In a robot joint, one piece has to hold a frameless motor in line with its strain wave reducer, and tie both to the joint's outer housing. Take the rear face of the reducer's flange as datum. The reducer's 90 mm body stands 27.5 mm proud of it; its 115 mm flange has twelve M4 clearance holes on a 102 mm circle. The outer housing's ledge faces it at 8 mm, with a 95 mm opening, six M4 screws on the same circle and a 4 mm dowel. The stator, 85 mm across, sits from 35.5 to 48.5 mm, its windings reaching 54 mm; the air gap is 0.6 mm. A 37 × 7 mm bearing ring floats from 55.6 to 62.6 mm. Brake and circuit board are screwed to a face at 64 mm, by three M3 each at 36 mm radius, and the motor's flat plug must pass it. Peak torque through the flange is 157 N m; 60 a year.

The 0.6 mm air gap decides the shape. Reducer, stator and bearing must share one axis, so all three bores step down from the same open end and are turned in one chucking: 90.04, 85.06 and 37.01 mm. The stator is bonded against a shoulder, and the bearing's ring floats in its plain bore.

I choose 6061-T6 because it turns easily and takes the motor's heat out to the flange. The can is 94 mm outside, 0.5 mm clear of the ledge all round. That leaves 4.5 mm of wall over the stator and 2 mm over the reducer's body.

The 8 mm flange fills the space between reducer and ledge and has eighteen M4 threads, twelve for one and six for the other. Six screws at 4 kN with friction of 0.15 hold 184 N m at 51 mm radius, over the 157 needed, and the dowel backs them up. The end wall is 8 mm thick for the M3 threads, with a 23 × 5 mm slot for the plug.

CAD program (build123d, mm):

```python
"""Large motor housing. The datum, the rear face of the reducer's flange, lies at z = 38, and z runs toward the brake."""

from types import SimpleNamespace
from build123d import *

DOWN = (Align.CENTER, Align.CENTER, Align.MAX)
SLIP = 0.04
BOND = 0.06
BEARING_PLAY = 0.01
LARGE = SimpleNamespace(
    name="Large", d=120, wall=4, length=153, rim=143, cap_under=132, cap_round=7, cap_disc=104, cap_pcd=100, rim_bore=92,
    axis=84, branch=62, branch_d=116, collar=104, collar_bore=88, collar_h=11, radial=8, screw=4, radial_length=12,
    skirt=115.1, out=17, seat=38, ledge=46, ledge_t=8, rear_screws=6, rear_length=14, driver_way=8, dowel=(4, 10),
    flange_d=115, flange_t=9, pcd=102, flange_screws=12, body_d=90, body_end=65.5, input_end=71.5,  # hollow strain wave unit 25
    out_d=76, out_pcd=57, out_screws=12, shaft_d=35, shaft_bore=29, input_d=42, input_pcd=35.5,
    stator_d=85, stator_bore=63, stack=73.5, stack_h=13, winding=5.5, stator_rim=2.2, rotor_bore=51,  # frameless motor 85 x 13
    can_d=94, can_floor=94, can_end=102, bearing=(25, 37, 7), inner_ring=28.8, ball=3.5, washer=(36.6, 31, 0.4),  # bearing 6805
    hub_d=24, hub_flat=1, hub_bore=19, tube_d=18, bush=20, brake_d=62, brake_h=16, post_r=36, post_h=30, lead_r=35.5, ring_d=38, ring_bore=22,
    board_d=88, board_flat=34, board_hole=22, plug_r=18, branch_plug=28, poles=3, lead_slot=23, trunk=4.5, motor_lead=4, arm_d=80, arm_wall=4, flare=30, lap=25)
POST_ANGLE = 60
BRAKE_ANGLE = 30
LEAD_SLOT = 5
LEAD_ANGLE = 225


def ring(radius, count, start=0, z=0):
    """Places on a bolt circle, looking along +z."""
    return [Rot(0, 0, start + 360 * k / count) * Pos(radius, 0, z) for k in range(count)]


def outline(*corners, plane=Plane.XY):
    """A face through corners (x, y). A third number rounds its corner, or chamfers it if it is negative."""
    points = [corner[:2] for corner in corners]
    turning = sum(a[0] * b[1] - a[1] * b[0] for a, b in zip(points, points[1:] + points[:1]))
    face = Face(Wire.make_polygon(points if turning > 0 else points[::-1]))
    for x, y, size in (corner for corner in corners if len(corner) > 2):
        vertex = face.vertices().sort_by_distance((x, y, 0))[0]
        face = face.fillet_2d(size, [vertex]) if size > 0 else face.chamfer_2d(-size, -size, [vertex])
    return plane * face


def turn(*corners, mode=Mode.ADD):
    """Revolves corners (radius, height) about z."""
    revolve(outline(*corners, plane=Plane.XZ), Axis.Z, mode=mode)


def bore(places, d, depth):
    """Holes that go in against each place's z."""
    with Locations(*places):
        Cylinder(d / 2, depth, align=DOWN, mode=Mode.SUBTRACT)


def slots(plane, size, places, depth, rotation=0):
    with BuildSketch(plane) as cut:
        with Locations(*places):
            SlotOverall(*size, rotation=rotation)
    extrude(cut.sketch, depth, both=True, mode=Mode.SUBTRACT)


def rear_holes(j, z):
    return ring(j.pcd / 2, j.rear_screws, 180 / j.rear_screws, z)


def flange_holes(j, z):
    return ring(j.pcd / 2, j.flange_screws, 180 / j.flange_screws, z)


def clocking_hole(j):
    """For the dowel between this part's flange and the outer housing's ledge."""
    return Pos(-j.pcd / 2, 0, j.ledge)


def post_holes(j, z):
    return ring(j.post_r, 3, POST_ANGLE, z)


def brake_holes(j, z):
    return ring(j.post_r, 3, BRAKE_ANGLE, z)


j = LARGE

race, stator = (j.bearing[1] + BEARING_PLAY) / 2, (j.stator_d + BOND) / 2
shoulder, body, top = j.stator_d / 2 - j.stator_rim + 1, (j.body_d + SLIP) / 2, j.stack + j.stack_h
with BuildPart() as can:
    turn((body, j.seat, -0.5), (j.flange_d / 2, j.seat, -0.5), (j.flange_d / 2, j.ledge, -0.5), (j.can_d / 2, j.ledge), (j.can_d / 2, j.can_end, -0.8), (race, j.can_end),
         (race, j.can_floor, -0.4), (shoulder, j.can_floor), (shoulder, top), (stator, top), (stator, j.body_end + 0.5, -0.4), (body, j.body_end + 0.5))
    bore(flange_holes(j, j.ledge) + rear_holes(j, j.ledge), j.screw, j.ledge - j.seat)
    bore([clocking_hole(j)], j.dowel[0], j.ledge - j.seat)
    bore(post_holes(j, j.can_end) + brake_holes(j, j.can_end), 3, j.can_end - j.can_floor + 0.5)
    slots(Plane(Rot(0, 0, LEAD_ANGLE) * Pos(0, 0, j.can_end)), (j.lead_slot, LEAD_SLOT), [(j.lead_r, 0)], j.can_end - j.can_floor, 90)

result = can.part
```
